One housing is to carry three shafts of a robotic mower: two wheel axles and the steering stem. That makes 60,000 a year.

- Datum: the mounting face, z outward, in mm
- Shaft: 12 in diameter, with a 16 collar from z 13 to 21
- Two 6001 bearings (12 × 28 × 8), pressed on the shaft against that collar, at z 5 to 13 and 21 to 29
- Radial seal 16 × 24 × 5 outside them; it runs on a sleeve, 12 × 16 × 9, that is slid onto the shaft from outside and lies at z 29 to 38
- The mating unit has a 50 square flange with four M4 screws at ±20.5, and a 27.9 spigot that enters 4.8
- The seats outside are cones: 36 in diameter at z 5, narrowing 1° a side; the housing ends at z 36
- Load: 212 N across the shaft at z 63, with 148 N along it, 112.5 off its axis
- Wet grass, hose water, fertiliser

The load across the shaft gives 212 × 54 / 16 = 716 N at the outer bearing and 504 N at the inner one; the load along it can add 148 × 112.5 / 16 = 1,041 N to each. That is light for aluminium, so quantity decides: die-cast A380, with only the fits, flange face and threads machined.

The 1° cone that the seats ask for is also the casting's draft. About 3.6 mm of wall remains round the outer bearing.

Both bearings share one straight bore of 28.02 mm, turned in the same chucking as the flange face and the seal's seat. That keeps them in line. They slide in, since they are already pressed on the shaft, and no fitting force passes through the balls.

The bore steps down at z 29 as the outer bearing's stop. The seal's 24 mm seat follows, closed by a lip with a 20 mm opening, so the seal is pressed in from the flange until it stops. The flange is 5 mm thick, with four tapped M4 holes.

CAD program (CadQuery, mm):

```python
"""Bearing cartridge. Two 6001 bearings and a 16 x 24 seal in line; stock is what the casting leaves for the lathe."""

import cadquery as cq

DRAFT = 1.0
FLANGE, FLANGE_T, FLANGE_HOLES, CARTRIDGE_L, CARTRIDGE_D = 50.0, 5.0, 20.5, 36.0, 36.0
BEARING_D = 28.0
BEARING_W = 8.0
BEARING_Z = (5.0, 21.0)
SEAL_D = 24.0
BEARING_SEAT = BEARING_D + 0.02
SLEEVE_Z = BEARING_Z[1] + BEARING_W
SEAL_Z, SEAL_W, SEAL_LIP_D = 30.0, 5.0, 20.0   # the seal is pressed in from the flange's end, up to a lip

CARTRIDGE_BORE = [(BEARING_D / 2 + 0.5, 0), (BEARING_SEAT / 2, 0.5), (BEARING_SEAT / 2, SLEEVE_Z), (SEAL_D / 2 + 0.5, SLEEVE_Z), (SEAL_D / 2, SLEEVE_Z + 0.8), (SEAL_D / 2, SEAL_Z + SEAL_W),
                  (SEAL_LIP_D / 2, SEAL_Z + SEAL_W), (SEAL_LIP_D / 2, CARTRIDGE_L)]

flange = (
    cq.Workplane("XY")
    .placeSketch(cq.Sketch().rect(FLANGE, FLANGE).vertices().fillet(6))
    .extrude(FLANGE_T, taper=1.5)
)
barrel = (
    cq.Workplane("XY", origin=(0, 0, FLANGE_T))
    .circle(CARTRIDGE_D / 2)
    .extrude(CARTRIDGE_L - FLANGE_T, taper=DRAFT)
)
bore = (
    cq.Workplane("XZ")
    .polyline([(0, 0), *CARTRIDGE_BORE, (0, CARTRIDGE_L)])
    .close()
    .revolve(360, (0, 0, 0), (0, 1, 0))
)
screws = (
    cq.Workplane("XY", origin=(0, 0, -1))
    .rarray(2 * FLANGE_HOLES, 2 * FLANGE_HOLES, 2, 2)
    .circle(4 / 2)
    .extrude(FLANGE_T + 2)
)

result = flange.union(barrel).cut(bore).cut(screws)
```
